- Stops a stack of rings from creeping along a turning drive tube inside a robot's forearm.
- Tube: ground, Ø25, wall 4 mm. It can't be drilled or grooved here.
- On one side it touches a hardened ring, 25 × 30 mm. The other side is free for at least 20 mm.
- Tightest surroundings: a fixed Ø42 bore.
- Gear thrust along the tube: up to 120 N.
- Turns at up to 2,250 rpm, dry, outside the grease seals.
- Must be set by hand at assembly, after the rings are in place.
- Two per robot, so 1,600 a year.

The tube can't be cut, so friction has to hold the collar, and 120 N is within reach of one M5 set screw. Its thread needs length: at Ø35 the wall is 5 mm, exactly an M5 × 5 screw, which then ends flush. Nothing sticks out as it spins, and 3.5 mm stays free to the Ø42 bore.

The collar is 14 mm long for a steady grip on the tube. The first 2 mm are turned down to Ø31, which covers the Ø30 ring. The screw sits 8 mm from that face.

Both ends of the bore have a 0.8 mm lead-in, so the collar slides over the ground tube without scoring it.

C45 bar suits a small turned part with a loaded thread. It needs one cross-drilled hole and no hardening.

The model, in OpenSCAD:

```openscad
// Tube collar.

$fn = 96;

LEAD_IN = 0.8;
DRIVE_TUBE = 25;
COLLAR = 14;
COLLAR_SCREW = 8;
TUBE_HUB = 35;
eps = 0.01;

module disc(diameter, start, end) {
    translate([0, 0, start])
        cylinder(d = diameter, h = end - start);
}

// A bore that fits, with its lead-in at both ends.
module seat(diameter, height, lead = LEAD_IN) {
    radius = diameter / 2;
    rotate_extrude()
        polygon([
            [0, -eps],
            [radius + lead, -eps],
            [radius + lead, 0],
            [radius, lead],
            [radius, height - lead],
            [radius + lead, height],
            [radius + lead, height + eps],
            [0, height + eps]
        ]);
}

module hub_thread(height) {
    translate([0, 0, height])
        rotate([0, 90, 0])
            cylinder(d = 5, h = 20);
}

difference() {
    union() {
        disc(31, 0, 2 + eps);
        disc(TUBE_HUB, 2, COLLAR);
    }
    seat(DRIVE_TUBE, COLLAR);
    hub_thread(COLLAR_SCREW);
}
```
